- A rear mudguard that is also the brake: the rider's heel presses it onto both rear wheels.
- Datum: the rear axle. Wheels 120 mm in diameter; their treads lie 35.5 to 58.5 mm either side of centre.
- Pivot: an 8 mm bolt, 58 mm ahead of the axle and 2 mm above it. It passes through a frame tube 33 mm wide, whose top is 11.8 mm above the axle. The wheels' inner faces are 35 mm from centre, and the bolt's head needs 4 mm.
- At rest a spring lifts the part until it stops on the deck's rear edge, 75 mm ahead of the axle; the deck's top is 14 mm above it.
- It must reach both treads within 15°.
- Heel load 250 N, with wet shoes.
- 20 mm ahead of the axle, stay below 100 mm above it: the folded handlebar lies there.
- 100,000 a year.

Every line of this part can run straight across the scooter, so it is sawn 106 mm wide from a 6063-T6 extrusion. That covers 17.5 mm of each tread, including the crown's centre line.

The underside is a hollow of 93 mm radius. Its centre is placed so that a turn of 13.3° brings it to bear on the 120 mm wheels. A 250 N heel load acting 63 mm behind the pivot presses the treads with about 350 N, before friction.

The skins are 2 mm thick and joined by two webs, which makes closed cells that resist the heel. Nine ribs, 1.7 mm high, grip the shoe and cost nothing extra in the die.

The foot is milled away except for two lugs, from 16.8 to 27 mm off centre. They straddle the frame tube with 0.3 mm a side and leave room for the bolt's head. Both are drilled in line. The front edge is the rest stop.

The part in CadQuery (millimetres):

```python
"""Fender. The origin is on the rear axle; x points back, y up and z across the scooter."""

import math
import cadquery as cq

BOLT_HOLE = 8.2
DECK_END = -75
DECK_W = 106
SUPPORT_W = 33
FENDER_T, FENDER_OUT, FENDER_OUT_R, FENDER_IN, FENDER_IN_R = 2, (5, 15), 80, (24, -8), 93
FENDER_TAIL, FENDER_TAIL_R, FENDER_FOOT = (33, 98.5), 7.5, 12.5
RIBS, RIB_FIRST, RIB_PITCH, RIB_H = 9, 93, 5.6, 1.8
BRAKE_PIVOT, LUG_R, LUG_IN, LUG_OUT = (-58, 2), 7.5, SUPPORT_W / 2 + 0.3, 27


def sin(angle):
    return math.sin(math.radians(angle))


def cos(angle):
    return math.cos(math.radians(angle))


def polar(r, angle, centre=(0, 0)):
    return centre[0] + r * cos(angle), centre[1] + r * sin(angle)


foot_x = FENDER_IN[0] - math.sqrt(FENDER_IN_R ** 2 - (FENDER_FOOT - FENDER_IN[1]) ** 2)
crest, hollow = polar(FENDER_OUT_R, 88, FENDER_OUT), polar(FENDER_IN_R, 102, FENDER_IN)
body = (
    cq.Workplane("XY")
    .moveTo(DECK_END, FENDER_FOOT)
    .lineTo(DECK_END, FENDER_OUT[1])
    .radiusArc(crest, FENDER_OUT_R)
    .radiusArc(polar(FENDER_TAIL_R, 135, FENDER_TAIL), -25)
    .threePointArc(polar(FENDER_TAIL_R, 30, FENDER_TAIL), polar(FENDER_TAIL_R, -74, FENDER_TAIL))
    .lineTo(*hollow)
    .radiusArc((foot_x, FENDER_FOOT), -FENDER_IN_R)
    .close()
)

cells = cq.Workplane("XY").newObject(body.val().offset2D(-FENDER_T)).toPending().extrude(DECK_W / 2, both=True)
for angle, width in ((178, 14), (133, FENDER_T), (85, FENDER_T)):  # the solid foot and two webs
    x, y = polar(FENDER_OUT_R - 5, angle, FENDER_OUT)
    web = cq.Workplane("XY").box(20, width, DECK_W + 2).rotate((0, 0, 0), (0, 0, 1), angle)
    cells = cells.cut(web.translate((x, y, 0)))

# shrink and grow the cell outlines to round their corners
cell_wires = [
    rounded
    for wire in cells.faces(">Z").wires().vals()
    for shrunk in wire.offset2D(-1.5)
    for rounded in shrunk.offset2D(1.5)
]
cells = cq.Workplane("XY").newObject(cell_wires).toPending().extrude(-DECK_W)

fender = body.extrude(DECK_W / 2, both=True)
for k in range(RIBS):
    angle = RIB_FIRST + k * RIB_PITCH
    tip = polar(FENDER_OUT_R + RIB_H, angle + 1, FENDER_OUT)
    rib = (
        cq.Workplane("XY")
        .polyline([
            polar(FENDER_OUT_R - 0.2, angle - RIB_PITCH / 2, FENDER_OUT),
            tip,
            polar(FENDER_OUT_R - 0.2, angle + RIB_PITCH / 2, FENDER_OUT),
        ])
        .close()
        .extrude(DECK_W / 2, both=True)
        .edges(cq.selectors.NearestToPointSelector((*tip, 0)))
        .fillet(0.6)
    )
    fender = fender.union(rib)

# two lugs under the foot
lug = (
    cq.Workplane("XY", origin=(0, 0, LUG_IN))
    .polyline([
        (DECK_END, FENDER_FOOT),
        (DECK_END, FENDER_FOOT - 3),
        polar(LUG_R, 225, BRAKE_PIVOT),
        polar(LUG_R, 75, BRAKE_PIVOT),
        (foot_x, FENDER_FOOT),
    ])
    .close()
    .extrude(LUG_OUT - LUG_IN)
    .union(
        cq.Workplane("XY", origin=(*BRAKE_PIVOT, LUG_IN))
        .circle(LUG_R)
        .extrude(LUG_OUT - LUG_IN)
    )
)
pivot_hole = cq.Workplane("XY", origin=(*BRAKE_PIVOT, 0)).circle(BOLT_HOLE / 2).extrude(DECK_W / 2, both=True)

fender = fender.union(lug).union(lug.mirror("XY")).cut(cells).cut(pivot_hole)

result = fender
```
